Two of these discs, side by side at 12 mm pitch, turn a reducer's slow stage. Each orbits by 1.8 mm, the two always on opposite sides, and moves on by one lobe per orbit. The disc and its roller sets are dimensioned from the disc's centre, all else from the reducer's axis, round which that centre orbits.

- Ring: 40 pins, 8.995 mm, in 9 mm grooves on a 190 mm circle.
- Cranks: three roller sets, 40 mm outside, at 54 mm radius, 0°, 120°, 240°. The rollers run straight on the disc.
- Posts through the disc at 60°, 180°, 300°: rounded trapezoids from 36 to 77 mm radius, 22 mm wide at the foot, flaring 30° each side.
- Central shaft: 42.5 mm.
- A ring of 175–183 mm diameter guides the outer face.
- Torque per disc 500 N m, 2,500 N m in a shock.
- Lobes may add 0.5 arcminute of backlash.
- Grease must pass through.

Yearly need is 4,000, preferably all alike.

One lobe per orbit against 40 pins means 39 lobes. Rollers and pins run straight on the disc, so it is 16MnCr5: forged, milled with stock, case hardened, then ground on faces, bores and lobes.

The profile is shifted a few hundredths so that flanks clear a seated pin by 0.004 mm, and tips and roots by 0.025 mm. Both ways, that gives 0.008 / 70.2 mm = 0.4 arcminute.

Opposed discs need their lobes half a pitch apart. Here the lobes stand a quarter pitch off the crank bores, so turning the disc over gives the other half, and all discs are alike.

The windows are 3 mm larger than the posts all round, which leaves 1.2 mm at full orbit and 8.7 mm of steel up to the lobe roots. The disc is 11.8 mm thick for 0.1 mm of play each side. Its outer face is relieved by 0.4 mm inside 166 mm, so only the rim rubs. Six 6.6 mm holes pass grease and clamp the disc for milling.

CAD program (CadQuery, mm):

```python
"""Cycloid disc. The lobes stand a quarter pitch off the crank bores, so the second disc is the first turned over."""

from math import atan2, cos, degrees, hypot, pi, radians, sin, tan
import cadquery as cq

FINE_EDGE = 0.3
EDGE = 0.5
ROLLER_CAGE = (30, 40, 12)  # bore, outside, width; made to order, in graded sets
PINS = 40
PIN_PCD = 190
GROOVE_D = 9
LOBES, THROW = PINS - 1, 1.8
LOBE_SHIFT, LOBE_OFFSET = -0.06, -0.04  # profile correction: the flanks clear a seated pin by 0.004, tips and roots by 0.025
DISC_PITCH, DISC_PLAY = ROLLER_CAGE[2], 0.1
DISC_T = DISC_PITCH - 2 * DISC_PLAY
DISC_HOLE_D, DISC_RIM_D, DISC_RELIEF = 48, 166, 0.4
POST_INNER, POST_OUTER, POST_FOOT, POST_FLARE, POST_CORNER = 36, 77, 22, 30, 8
WINDOW_GAP = 3
GREASE_HOLE_D, GREASE_HOLE_R, GREASE_HOLE_ANGLE = 6.6, 72, 25  # they also clamp the disc for milling
MODULE = 1.5
PINION_TEETH = 24
GEAR_TEETH = 48
CRANKS = 3
CRANK_R = MODULE * (PINION_TEETH + GEAR_TEETH) / 2


def polar(radius, angle):
    return radius * cos(radians(angle)), radius * sin(radians(angle))


def turned_by(point, angle):
    return polar(hypot(*point), degrees(atan2(point[1], point[0])) + angle)


CRANK_ANGLES = [k * 360 / CRANKS for k in range(CRANKS)]
POST_ANGLES = [angle + 180 / CRANKS for angle in CRANK_ANGLES]
CRANK_POINTS = [polar(CRANK_R, angle) for angle in CRANK_ANGLES]
GREASE_HOLE_POINTS = [polar(GREASE_HOLE_R, angle + side * GREASE_HOLE_ANGLE) for angle in CRANK_ANGLES for side in (-1, 1)]


def through_hole(d, length, edge=EDGE):
    """A hole from z = 0 to length, chamfered at both ends."""
    r = d / 2
    return (
        cq.Workplane("XZ")
        .polyline([(0, 0), (r + edge, 0), (r, edge), (r, length - edge), (r + edge, length), (0, length)])
        .close()
        .revolve(360, (0, 0, 0), (0, 1, 0))
    )


def post_window(gap):
    """The disc's window round a carrier post on +x: a rounded trapezoid, larger than the post by the gap."""
    half = POST_FOOT / 2 + POST_OUTER * tan(radians(POST_FLARE))
    base = cq.Workplane("XY", origin=(0, 0, -DISC_T / 2))
    return (
        base.polyline([
            (POST_INNER, -POST_FOOT / 2),
            (POST_INNER + POST_OUTER, -half),
            (POST_INNER + POST_OUTER, half),
            (POST_INNER, POST_FOOT / 2),
        ])
        .close()
        .offset2D(gap, "intersection")
        .extrude(DISC_T)
        .intersect(cq.Workplane("XY", origin=(0, 0, -DISC_T / 2)).circle(POST_OUTER + gap).extrude(DISC_T))
        .edges("|Z")
        .filter(lambda corner: abs(corner.Center().y) > 1)
        .fillet(POST_CORNER + gap)
    )


def lobe_point(turn, outside=0):
    """The disc's outline: a shortened epitrochoid, offset by the pin's radius. turn counts lobes from the root on +y."""
    t, radius, pin = 2 * pi * turn / LOBES, PIN_PCD / 2 + LOBE_SHIFT, GROOVE_D / 2 + LOBE_OFFSET - outside
    x, y = radius * cos(t) - THROW * cos(PINS * t), radius * sin(t) - THROW * sin(PINS * t)
    normal = atan2(radius * sin(t) - THROW * PINS * sin(PINS * t), radius * cos(t) - THROW * PINS * cos(PINS * t))
    return turned_by((x - pin * cos(normal), y - pin * sin(normal)), 90)


outline = cq.Workplane("XY")
for lobe in range(LOBES):
    outline = outline.spline([lobe_point(lobe + (1 - cos(pi * k / 24)) / 2) for k in range(25)])

disc = (
    outline.wire()
    .moveTo(0, 0)
    .circle(DISC_HOLE_D / 2)
    .pushPoints(GREASE_HOLE_POINTS)
    .circle(GREASE_HOLE_D / 2)
    .extrude(DISC_T / 2, both=True)
)

window = post_window(WINDOW_GAP)
for angle in POST_ANGLES:
    disc = disc.cut(window.rotate((0, 0, 0), (0, 0, 1), angle))

# on the outer face only the rim rubs
disc = disc.cut(
    cq.Workplane("XY", origin=(0, 0, DISC_T / 2)).circle(DISC_RIM_D / 2).extrude(DISC_RELIEF, both=True)
)

crank_bore = through_hole(ROLLER_CAGE[1], DISC_T - DISC_RELIEF, FINE_EDGE)
for x, y in CRANK_POINTS:
    disc = disc.cut(crank_bore.translate((x, y, -DISC_T / 2)))

result = disc
```
